A robot arm's elbow is driven at up to 600 rpm and 0.52 N m by this worm, which must lock against its load at a friction of 0.1; 100 are made a year. Its greased acetal wheel has 50 right-hand teeth of module 1.25 and 20° pressure angle, a pitch diameter of 62.66 mm, an outside of 67 mm and its axis 40 mm away, and pushes along the worm with up to 296 N either way. Along the worm from the middle of the mesh, motor side negative, a coupling hub with a 5 mm bore and a set screw covers −48 to −41, a 608 bearing held fast in the motor flange covers −38.5 to −31.5, and a 685 (5 × 11 × 5 mm) free to slide in the housing covers 15 to 20; the worm goes in from the motor side, past the wheel, with both bearings on.

The lead angle settles the thread. One start with a lead of 3.937 mm on 17.34 mm gives 4.1°, below the 6° that friction of 0.1 locks.

The 608 alone takes thrust, so that the far end is free to grow with heat. Its inner ring sits between an 11 mm shoulder and a circlip in a 7.6 mm groove. The 685 is pressed on a 5.01 mm seat. At 11 mm across it slips past the wheel with 40 − 33.5 − 5.5 = 1 mm to spare.

The coupling's stub is 4.99 mm with a flat 0.5 mm deep for the set screw. Taken as a 4.49 mm shaft, it sees 16 × 520 / (π × 4.49³) = 29 MPa, low for 6061-T6.

Aluminium also carries the mesh's heat away from the acetal. The worm is turned, its thread chased, and hard anodised against wear.

CAD program (CadQuery, mm):

```python
"""Worm 30."""

import math
import cadquery as cq

LEAD_IN = 0.5
INNER_PRESS = 0.01
BEARING_SLIP = 0.01
SHAFT_GROOVE = 0.4
GROOVE_PLAY = 0.1
SHAFT_FLAT = 0.5
PRESSURE_ANGLE = 20
WORM_BACKLASH = 0.1

module, teeth, centres = 1.25, 50, 40
thread = 11  # half the worm's threaded length
neck = 11
upper_neck = 6.5
upper_at, upper_bore, upper_width = 15, 5, 5
lower_at, lower_bore, lower_width = -38.5, 8, 7
clip_thick = 0.8  # DIN 471
worm_end = -48
coupling_bore, coupling_hub = 5, 7

helix = round(math.degrees(math.atan(module / (2 * centres - module * teeth))), 1)
wheel_d = module * teeth / math.cos(math.radians(helix))
worm_d = 2 * centres - wheel_d
worm_tip = worm_d + 2 * module
worm_root = worm_d - 2.5 * module
lead = round(math.pi * wheel_d / teeth, 3)
groove_width = lead / 2 + WORM_BACKLASH - 2.5 * module * math.tan(math.radians(PRESSURE_ANGLE))  # width at the worm's root


def chamfered(corners):
    """Corners (radius, z, chamfer) of a turned section, as plain points."""
    points = []
    for k, (r, z, *size) in enumerate(corners):
        if not size:
            points.append((r, z))
            continue
        for other in (corners[k - 1], corners[(k + 1) % len(corners)]):
            far = math.dist((r, z), other[:2])
            points.append((r + (other[0] - r) * size[0] / far, z + (other[1] - z) * size[0] / far))
    return points


# Both bearings are pressed on this worm
lower, upper = (lower_bore + INNER_PRESS) / 2, (upper_bore + INNER_PRESS) / 2
clip_groove, slot = (lower_bore - SHAFT_GROOVE) / 2, clip_thick + GROOVE_PLAY
stub, stop = (coupling_bore - BEARING_SLIP) / 2, worm_end + coupling_hub
collar_at, top = lower_at + lower_width, upper_at + upper_width

worm_section = [
    (0, worm_end),
    (stub, worm_end, 0.3),
    (stub, stop),
    (lower, stop, 0.3),
    (lower, lower_at - slot),
    (clip_groove, lower_at - slot),
    (clip_groove, lower_at),
    (lower, lower_at),
    (lower, collar_at),
    (neck / 2, collar_at),
    (neck / 2, -thread),
    (worm_tip / 2, -thread, module),
    (worm_tip / 2, thread, module),
    (upper_neck / 2, thread),
    (upper_neck / 2, upper_at),
    (upper, upper_at),
    (upper, top, LEAD_IN),
    (0, top),
]
worm = (
    cq.Workplane("XZ")
    .polyline(chamfered(worm_section))
    .close()
    .revolve(360, (0, 0, 0), (0, 1, 0))
    .rotate((0, 0, 0), (0, 0, 1), 45)
)

# One turn of the groove between the threads
root, out = worm_root / 2, worm_tip / 2 + 0.3
flare = (out - root) * math.tan(math.radians(PRESSURE_ANGLE))
turn = (
    cq.Workplane("XZ")
    .polyline([
        (root, -groove_width / 2),
        (out, -groove_width / 2 - flare),
        (out, groove_width / 2 + flare),
        (root, groove_width / 2),
    ])
    .close()
    .sweep(cq.Workplane(obj=cq.Wire.makeHelix(lead, lead, worm_d / 2)), isFrenet=True)
)
turns = math.ceil(thread / lead + 0.5)
zone = cq.Workplane("XY").circle(out + 1).extrude(thread + 0.5, both=True)
for k in range(-turns, turns):
    worm = worm.cut(turn.translate((0, 0, k * lead)).intersect(zone))

# Flat for the coupling's set screw
flat = (
    cq.Workplane("XY", origin=(0, coupling_bore / 2 - SHAFT_FLAT, worm_end))
    .box(coupling_bore, coupling_bore, coupling_hub - 1, centered=(True, False, False))
)

result = worm.cut(flat)
```
